- Encloses the drives on a robot's outer arm and keeps fingers off the belts. 400 a year for five years.
- Datum: elbow axis, frame's rim z = 0; tool shaft at x = -350.
- Rim: about 505 x 140 mm with round ends, x = -422 to 83. A separate band presses the cover's edge down, leaving 3 mm for it. The band's M3 screws pass at (-354, ±66.5) and (77.5, ±25).
- Inside: a motor 85 mm across at x = -103, up to z = 207; a brake Ø76 at x = -255, up to z = 142.
- A steel panel, its top at z = 254, supports the roof. It has six M3 threads for the roof's screws, at (-110, ±38), (20, ±39) and (42, ±22). Its fittings stand within x = -100 to 30, 67 mm wide.
- Round the shaft, a fixed Ø92 plate has its top at z = 117; the belts run below it. Screw heads stand on it to z = 122, on an 82 mm circle; inside them a nut rises to z = 145, and its Ø72 flange to z = 123. A Ø52 collar on the shaft dives to z = 149. A trim ring with a Ø66.8 spigot closes the top there, at z = 201.
- Air inside: 60 °C; flame-retardant.

Over five years, 2,000 covers can carry a mould, and moulding forms roof, turret and inner skirt in one piece. ABS V0 meets the fire demand.

The wall is 3 mm. The sides lean 2.5°, so a skin 257 mm high leaves a plain two-part mould. Beyond the high part over the motor, the roof drops toward the tool shaft, where an 82 mm turret carries the trim ring in a 67 mm hole. Inside, a skirt runs down to z = 126. It ends 9 mm over the fixed plate and 4 mm over the screw heads. Its bore there is 78.5 mm, so the rim of the nut's flange, 3.3 mm further in and 3 mm lower, leaves a gap of 4.4 mm, too little for a finger to reach the belts.

A 3 mm flange round the foot goes under the band. Plastic grows more than the aluminium frame: over 432 mm and 20 K, about 0.6 mm. The tail notches therefore fit their screws and place the cover, while those at the nose are 5.4 mm long.

The roof has a 140 x 70 mm opening for the panel's fittings, with six M3 holes round it.

The part in FreeCAD (millimetres):

```python
"""Cover."""

import FreeCAD as App
import Part
from FreeCAD import Vector
from math import copysign, cos, radians, sin, tan

CLEAR = {3: 3.4, 4: 4.5, 5: 5.5, 6: 6.6, 8: 9, 12: 14}
DRAFT = 1.1  # lean()'s default; every call here gives its own angle
OUTER_LINK = 350
FRAME_NOSE = -362
FRAME_TAIL = 23
FLAT_W = 20
COVER_H, COVER_R, COVER_NOSE, COVER_TAIL, COVER_DRAFT, COVER_WALL = 257, 53, -359, 19, 2.5, 3
BACK_X, BACK_Z, BACK_SLOPE, BROW_SLOPE, HOLLOW_R, BROW_R, BEVEL = -181, 196, 10, 60, 30, 20, (6, 12)
TURRET_D, TURRET_Z, TURRET_HOLE, SKIRT_Z = 82, 201, 67, 126
BEVEL_BLEND, TURRET_BLEND = 5, 1.5
BAND_R = 61.5
BAND_SKIRT = 2
BAND_NOSE_SCREWS, BAND_TAIL_SCREWS = ([(x, -y), (x, y)] for x, y in ((-354, 66.5), (77.5, 25)))
BAND_FLOAT = 2  # the tail screws place the band; at the nose, band and cover are slotted under the heads, for shrinkage and warmth
COVER_ROOT, SKIRT_ROOT = COVER_WALL / 2, 0.8  # radii in the cover's inside corners, under the band and in the turret
OPENING = (-104, 36, 70)  # from, to, wide
COVER_SCREWS = [(x, s * y) for x, y in ((-110, 38), (20, 39), (42, 22)) for s in (-1, 1)]


def section(*points):
    """Half the section of a round piece, as (radius, z)."""
    corners = [Vector(r, 0, z) for r, z in points]
    return Part.Face(Part.makePolygon(corners + corners[:1]))


def plan(nose, tail, r, z=0, flat=FLAT_W):
    """The outer arm's outline: corners of radius r about x = nose and x = tail."""
    centres = ((tail, flat / 2), (nose, flat / 2), (nose, -flat / 2), (tail, -flat / 2))
    arcs = [Part.makeCircle(r, Vector(x, y, z), Vector(0, 0, 1), 90 * i, 90 * i + 90) for i, (x, y) in enumerate(centres)]
    edges = []
    for arc, following in zip(arcs, arcs[1:] + arcs[:1]):
        edges += [arc, Part.makeLine(arc.Vertexes[-1].Point, following.Vertexes[0].Point)]
    return Part.Wire(edges)


def lean(height, angle=DRAFT):
    return height * tan(radians(angle))


def drafted(nose, tail, r, height, angle):
    """The outline raised from z = 0, its walls leaning in."""
    return Part.makeLoft([plan(nose, tail, r), plan(nose, tail, r - lean(height, angle), height)], True, True)


def nearest(faces, point):
    vertex = Part.Vertex(point)
    return min(faces, key=lambda f: f.distToShape(vertex)[0])


def inner_edges(face):
    """The edges of the hole in a face."""
    return [w for w in face.Wires if not w.isSame(face.OuterWire)][0].Edges


NOSE_AT = Vector(-OUTER_LINK, 0, 0)


def hood(wall=0):
    """The cover's outside, or with wall the room in it: a drafted tub with a sloping back, a brow, a bevelled edge and a turret."""
    back, brow, top = radians(BACK_SLOPE), radians(BROW_SLOPE), COVER_H - wall
    hollow = Vector(BACK_X, 0, BACK_Z) + Vector(sin((back + brow) / 2), 0, -cos((back + brow) / 2)) * (wall / cos((brow - back) / 2))
    crest = Vector(hollow.x + (top - hollow.z) / tan(brow), 0, top)
    front, rear = COVER_NOSE - 2 * COVER_R, COVER_TAIL + 2 * COVER_R

    tub = drafted(COVER_NOSE, COVER_TAIL, COVER_R - wall, COVER_H + 10, COVER_DRAFT)
    corners = [
        Vector(front, 0, hollow.z - (hollow.x - front) * tan(back)),
        hollow,
        crest,
        Vector(rear, 0, top),
        Vector(rear, 0, top + 40),
        Vector(front, 0, top + 40),
    ]
    profile = Part.Face(Part.makePolygon(corners + corners[:1]))
    above = profile.translated(Vector(0, -2 * COVER_R, 0)).extrude(Vector(0, 4 * COVER_R, 0))
    for corner, radius in ((hollow, HOLLOW_R + wall), (crest, BROW_R - wall)):
        above = above.makeFillet(radius, [e for e in above.Edges if e.CenterOfMass.distanceToPoint(corner) < 0.01])
    tub = tub.cut(above).removeSplitter()

    # the bevel runs all round the top: BEVEL[0] across the roof, BEVEL[1] down the wall
    roof = max(tub.Faces, key=lambda f: f.CenterOfMass.z)
    edge = max(roof.Edges, key=lambda e: e.CenterOfMass.x)
    sizes = (BEVEL[0] - wall / 5, BEVEL[1] - 2 * wall / 5)
    # makeChamfer measures its first size on the edge's first face
    first = next(f for f in tub.Faces if any(e.isSame(edge) for e in f.Edges))
    if not first.isSame(roof):
        sizes = sizes[::-1]
    tub = tub.makeChamfer(sizes[0], sizes[1], [edge])
    bevel = [e for e in tub.Edges if abs(e.CenterOfMass.y) < 0.01 and e.CenterOfMass.x > 0 and e.CenterOfMass.z > COVER_H - 30]
    tub = tub.makeFillet(BEVEL_BLEND - wall, bevel)

    r = TURRET_D / 2 - wall
    tub = tub.fuse(Part.makeCone(r + lean(50, 1), r, 50, NOSE_AT + Vector(0, 0, TURRET_Z - wall - 50))).removeSplitter()
    turret = nearest(tub.Faces, NOSE_AT + Vector(TURRET_D / 2, 0, TURRET_Z - 10))
    rims = sorted(turret.Edges, key=lambda e: e.CenterOfMass.z)
    if wall:
        return tub.makeFillet(COVER_ROOT, [rims[-1]])
    return tub.makeFillet(TURRET_BLEND, [rims[0]])


def cover_flange():
    return drafted(FRAME_NOSE, FRAME_TAIL, BAND_R - BAND_SKIRT - 0.4, COVER_WALL, 1)


def root_of(part, z):
    """The edges where a wall rises from the level face at z."""
    level = [f for f in part.Faces if isinstance(f.Surface, Part.Plane) and abs(f.CenterOfMass.z - z) < 0.01]
    return inner_edges(level[0])


def cover_body():
    """The cover's outside, on its flange."""
    body = hood().fuse(cover_flange()).removeSplitter()
    return body.makeFillet(COVER_ROOT, root_of(body, COVER_WALL))


def cover_room():
    """The room in the cover and under it: it flares at the flange, and the turret's skirt hangs in it."""
    under = Part.Face(plan(FRAME_NOSE, FRAME_TAIL, BAND_R, -COVER_WALL)).extrude(Vector(0, 0, COVER_WALL))
    room = hood(COVER_WALL).fuse(under).removeSplitter()
    room = room.makeFillet(COVER_ROOT + COVER_WALL, root_of(room, 0))
    room = room.cut(turret_skirt()).removeSplitter()
    flats = [f for f in room.Faces if isinstance(f.Surface, Part.Plane)]
    back = nearest(flats, NOSE_AT + Vector(TURRET_D, 0, BACK_Z))
    return room.makeFillet(SKIRT_ROOT, inner_edges(back))


def turret_skirt():
    """Carries the turret's wall down to 9 mm above the fixed plate, and keeps fingers from the belts."""
    r, top = TURRET_D / 2, TURRET_Z - COVER_WALL - 22
    bore = [(r - COVER_WALL + lean(TURRET_Z - COVER_WALL - z, 1), z) for z in (top, SKIRT_Z)]
    skirt = section(*bore, (r - 0.6, SKIRT_Z), (r - 0.1, top)).revolve(Vector(0, 0, 0), Vector(0, 0, 1), 360)
    return skirt.translated(NOSE_AT)


def uprights(shape, x_from, x_to):
    """The vertical edges of a cutter between two x."""
    return [e for e in shape.Edges if e.BoundBox.ZLength > COVER_WALL / 2 and x_from < e.CenterOfMass.x < x_to]


def cover_openings():
    z = COVER_H - COVER_WALL
    opening = Part.makeBox(OPENING[1] - OPENING[0], OPENING[2], COVER_WALL, Vector(OPENING[0], -OPENING[2] / 2, z))
    opening = opening.makeFillet(18, uprights(opening, OPENING[1] - 1, OPENING[1] + 1))
    opening = opening.makeFillet(3, uprights(opening, OPENING[0] - 1, OPENING[0] + 1))
    cutters = [opening]
    for x, y in COVER_SCREWS:
        cutters.append(Part.makeCylinder(CLEAR[3] / 2, COVER_WALL, Vector(x, y, z)))
    cutters.append(Part.makeCylinder(TURRET_HOLE / 2, COVER_WALL, NOSE_AT + Vector(0, 0, TURRET_Z - COVER_WALL)))

    # notches in the flange for the band's screws
    r = CLEAR[3] / 2
    for x, y in BAND_NOSE_SCREWS:
        wide, deep = CLEAR[3] + BAND_FLOAT, 2 * CLEAR[3]
        notch = Part.makeBox(wide, deep, COVER_WALL, Vector(x - wide / 2, y + copysign(r, y) - deep / 2, 0))
        cutters.append(notch.makeFillet(r, uprights(notch, x - wide, x + wide)))
    for x, y in BAND_TAIL_SCREWS:
        out = Vector(x - FRAME_TAIL, y - copysign(FLAT_W / 2, y), 0).normalize()
        side = Vector(-out.y, out.x, 0) * r
        start = Vector(x, y, 0)
        end = start + out * 4
        slot = Part.Wire([
            Part.Arc(start + side, start - out * r, start - side).toShape(),
            Part.makeLine(start - side, end - side),
            Part.Arc(end - side, end + out * r, end + side).toShape(),
            Part.makeLine(end + side, start + side),
        ])
        cutters.append(Part.Face(slot).extrude(Vector(0, 0, COVER_WALL)))
    return Part.makeCompound(cutters)


cover = cover_body().cut(cover_room())
cover = cover.cut(cover_openings()).removeSplitter()

result = cover
Part.show(result)
```
